- Turns the hob's drive through a right angle, at equal speed. A gear hobbing machine has five of these, on four shafts. All distances are from the point where the axes cross.
- Mate: a straight mitre gear, 24 teeth, module 6, 30 mm face.
- Shaft: ISO 14 spline 8 × 46 × 50, with 9 mm teeth. The gear is held between 54 and 110 mm.
- In one place a 6308 bearing stands against its back. Only the inner ring, 56 mm across, may be touched.
- The tightest room is 164 mm across as far as 85 mm, then 96 mm, narrowing to 90 mm at 108 mm.
- Torque: 108 N m at the motor × 2.5 × 74/46 = 434 N m, pulsating with the cut, at 240 to 625 rpm.
- Lubrication is oil or grease.
- 100 a year, without special cutters.

What matters here is 434 N m of uneven torque in a small room.

- **Teeth:** 24 of module 6, to suit the mate. At the mean radius of 61 mm they carry 434/0.061 = 7.1 kN. Root bending is about 7100/(30 × 5.1 × 0.37) = 125 MPa. The steel is 16MnCr5, case-hardened for wear over a tough core.
- **Making:** the blank is turned and broached, then the teeth are cut on five axes with ordinary cutters. The bore is ground after hardening.
- **Spline:** eight flanks, 2 mm high and about 54 mm long, see 434/0.024/(8 × 2 × 54) = 21 MPa. A single 14 × 56 mm key would see nearly 120 MPa.
- **Hub:** 84 mm across, which leaves 6 mm all round, and 3 mm where the room narrows to 90 mm.
- **Back face:** cut back by 2 mm outside 55 mm diameter, so it presses on the bearing's inner ring and can't rub on the outer one.

The part in FreeCAD (millimetres):

```python
"""Drive bevel."""

import FreeCAD as App
import Part
from FreeCAD import Vector
from math import acos, asin, cos, degrees, pi, radians, sin, sqrt, tan

ORIGIN, Z_AXIS, SIDES = Vector(0, 0, 0), Vector(0, 0, 1), (-1, 1)


def polar(radius, angle):
    return radius * cos(radians(angle)), radius * sin(radians(angle))


HUB_SPLINE = (8, 46, 50, 9)  # count, minor, major, width
CORNER_R = 0.5  # in the outer corners of the spline gaps
PRESSURE, BACKLASH = radians(20), 0.05  # each tooth is thinned by this share of a module
BEVEL_TEETH = 24
module, face, front, back, hub = 6, 30, 54, 110, 84


def arc(a, b, c):
    return Part.Arc(a, b, c).toShape()


def spline_gap(size, span):
    """One gap of an ISO 14 straight spline, on the +x side; it starts inside the bore."""
    count, minor, major, width = size
    reach = major / 2 - CORNER_R
    angle = asin((width / 2 - CORNER_R) / reach)
    u, v = reach * cos(angle), reach * sin(angle)
    middle = (angle + pi / 2) / 2
    corners = [(minor / 2 - 3, width / 2), (u, width / 2),
               (u + CORNER_R * cos(middle), v + CORNER_R * sin(middle)),
               (major / 2 * cos(angle), major / 2 * sin(angle))]
    low, high = [[Vector(x, s * y, span[0]) for x, y in corners] for s in SIDES]
    edges = Part.makePolygon([low[1], low[0], high[0], high[1]]).Edges
    edges += [arc(high[1], high[2], high[3]),
              arc(high[3], Vector(major / 2, 0, span[0]), low[3]),
              arc(low[3], low[2], low[1])]
    return Part.Face(Part.Wire(edges)).extrude(Vector(0, 0, span[1] - span[0]))


def half_tooth(module, teeth, radius, shift=0, thinning=BACKLASH):
    """Half the angle that a 20 degree involute tooth takes at a radius."""
    def involute(angle):
        return tan(angle) - angle
    pitch = module * teeth / 2
    thick = module * (pi / 2 + 2 * shift * tan(PRESSURE) - thinning)
    return degrees(thick / 2 / pitch + involute(PRESSURE) - involute(acos(min(1, pitch * cos(PRESSURE) / radius))))


# A straight mitre gear with its apex at the origin, and a hub up to z = back
pitch, lean = module * BEVEL_TEETH / 2, sqrt(0.5)
cone, toe = pitch / lean, 1 - face * lean / pitch
tip, root = [(pitch + h * lean, pitch - h * lean) for h in (module, -2 * module)]
hub_r, bore_r, fillet_r = hub / 2, HUB_SPLINE[1] / 2, 2

profile = [
    (hub_r, root[1] + fillet_r),
    (hub_r, back - 2), (29.5, back - 2), (27.5, back),  # its back touches a bearing's inner ring only
    (bore_r + 1, back), (bore_r, back - 1), (bore_r, front + 1), (bore_r + 1, front),  # a bore with a lead-in at either end
    (2 * pitch * toe - front, front), (tip[0] * toe, tip[1] * toe), tip, root,
    (hub_r + fillet_r, root[1]),
]
points = [Vector(r, 0, z) for r, z in profile]
inset = fillet_r * (1 - lean)
edges = Part.makePolygon(points).Edges
edges.append(arc(points[-1], Vector(hub_r + inset, 0, root[1] + inset), points[0]))
blank = Part.Face(Part.Wire(edges)).revolve(ORIGIN, Z_AXIS, 360)
blank = blank.rotated(ORIGIN, Z_AXIS, 180 / BEVEL_TEETH)  # the seam falls in a tooth gap and a spline gap

virtual = BEVEL_TEETH / lean
flank = [polar(r, 180 / virtual - half_tooth(module, virtual, r, -0.03)) for r in (cone - module, cone, cone + 1.2 * module)]
floor = (cone - 1.4 * module) * lean  # of the fully rounded root
sections = []
for size in (toe - 0.05, 1.05):
    left, right = [[Vector(u * lean, s * v, 2 * pitch - u * lean) * size for u, v in flank] for s in SIDES]
    sections.append(Part.Wire([
        arc(left[0], left[1], left[2]),
        Part.makeLine(left[2], right[2]),
        arc(right[2], right[1], right[0]),
        arc(right[0], Vector(floor, 0, 2 * pitch - floor) * size, left[0]),
    ]))
gap = Part.makeLoft(sections, True, True)
gear = blank.cut([gap.rotated(ORIGIN, Z_AXIS, 360 * (k + 0.5) / BEVEL_TEETH) for k in range(BEVEL_TEETH)])

key = spline_gap(HUB_SPLINE, (front, back))
gear = gear.cut([key.rotated(ORIGIN, Z_AXIS, 360 * k / HUB_SPLINE[0]) for k in range(HUB_SPLINE[0])])

result = gear
Part.show(result)
```
